Two of these bars, one on each side, carry the load between the halves of a prosthetic knee. One design must fit either side; 4,000 a year.

Measured from the bar's flat inner face:
- Two pivot axes, 48 mm apart. The pins are 10.03 mm where one bar is pressed on and 9.98 mm where the other slides.
- The inner face rubs on bronze flanges 21.4 mm across, round each pin.
- Hardware seats 6.5 mm out from the inner face, round each pin. It is up to 13.8 mm across and 6.9 mm high, and must not stand proud.
- Nothing further out than 16 mm.

Worst load: 5.7 kN of compression in one bar, entering at the middle of the pin bores. The bar is exposed to sweat and knocks, and every gram swings with the leg.

Mass and the sunk hardware shape this bar. It is investment cast in stainless 420, hardened, with both eyes ground to 10 mm. That one size grips the 10.03 mm seat and slides on the 9.98 mm end.

Each eye has a recess 14 mm across and 7 mm deep, which hides the hardware. The bosses are therefore 13.5 mm thick, while the shank is 11.7 mm. Ends 21 mm across cover nearly the whole bronze flange.

Between the eyes, a pocket 9.2 mm deep opens from the inner face and leaves a channel of about 90 mm². Compression is 5.7 kN / 90 mm² = 63 MPa. The load enters about 4 mm inboard of the channel's centroid, and that bending adds roughly 170 MPa at the inner edges, well within hardened 420. The pocket's walls taper 3°, and it stops 10.2 mm from each pin axis to keep a solid land under the flange.

The model, in CadQuery:

```python
"""Front bar. Lies on its inner face."""

import cadquery as cq

BAR_SPAN = 48  # between the pivot axes
EDGE_R = 0.9  # cast edges
BLEND_R = 0.7
LEAD_IN = 0.3
BAR_W = 21
BAR_T = 11.7
BAR_BEVEL = (3.4, 2.6)  # across, deep
BAR_BOSS_T = 13.5
BAR_POCKET = (16.4, 9.2, 10.2)  # in the inner face: width, radius that it leaves round each eye, and depth
BAR_POCKET = (16.4, 10.2, 9.2)  # in the inner face: width, depth, and radius that it leaves round each eye
BAR_POCKET = (16.4, 9.2, 10.2)  # in the inner face: width, depth, and radius that it leaves round each eye
BAR_BOSS_FLAT = 9.2  # radius of the flat round each recess
RECESS_D = 14
RECESS_DEPTH = 7
AXLE_BORE = 10

ends = [(side * BAR_SPAN / 2, 0) for side in (-1, 1)]
radius = BAR_W / 2
shoulder = BAR_T - BAR_BEVEL[1]
bar = (
    cq.Workplane("YZ")
    .polyline([(-radius, 0), (radius, 0), (radius, shoulder), (radius - BAR_BEVEL[0], BAR_T), (BAR_BEVEL[0] - radius, BAR_T), (-radius, shoulder)])
    .close()
    .extrude(BAR_SPAN / 2, both=True)
    .edges("|X and (not <Z)")
    .fillet(EDGE_R)
)
for x, _ in ends:
    rim, crown = (x + radius, BAR_T - BAR_BEVEL[1] - 1), (x + BAR_BOSS_FLAT, BAR_BOSS_T)
    boss = (
        cq.Workplane("XZ")
        .moveTo(x, BAR_BOSS_T)
        .lineTo(x, 0)
        .lineTo(x + radius, 0)
        .lineTo(*rim)
        .tangentArcPoint(crown, relative=False)
        .close()
        .revolve(360, (x, 0), (x, 1))
    )
    bar = bar.union(boss)
bar = (
    bar.edges()
    .filter(lambda e: abs(e.Center().x) < BAR_SPAN / 2 and abs(e.Center().z - BAR_T) < 0.01 and e.geomType() != "LINE")
    .fillet(BLEND_R)
)

width, depth, land = BAR_POCKET
outline = (
    cq.Sketch()
    .rect(BAR_SPAN, width)
    .push(ends)
    .circle(land, mode="s")
    .reset()
    .clean()
    .vertices()
    .fillet(2.5)
)
pocket = cq.Workplane("XY").placeSketch(outline).extrude(depth, taper=3)
bar = (
    bar.cut(pocket)
    .faces(cq.selectors.NearestToPointSelector((0, 0, depth)))
    .edges()
    .fillet(1.5)
)

bar = (
    bar.copyWorkplane(cq.Workplane("XY", origin=(0, 0, BAR_BOSS_T)))
    .pushPoints(ends)
    .cboreHole(AXLE_BORE, RECESS_D, RECESS_DEPTH)
)
bar = (
    bar.edges("%CIRCLE")
    .filter(lambda e: abs(e.radius() - AXLE_BORE / 2) < 0.01)
    .chamfer(LEAD_IN)
)

result = bar
```
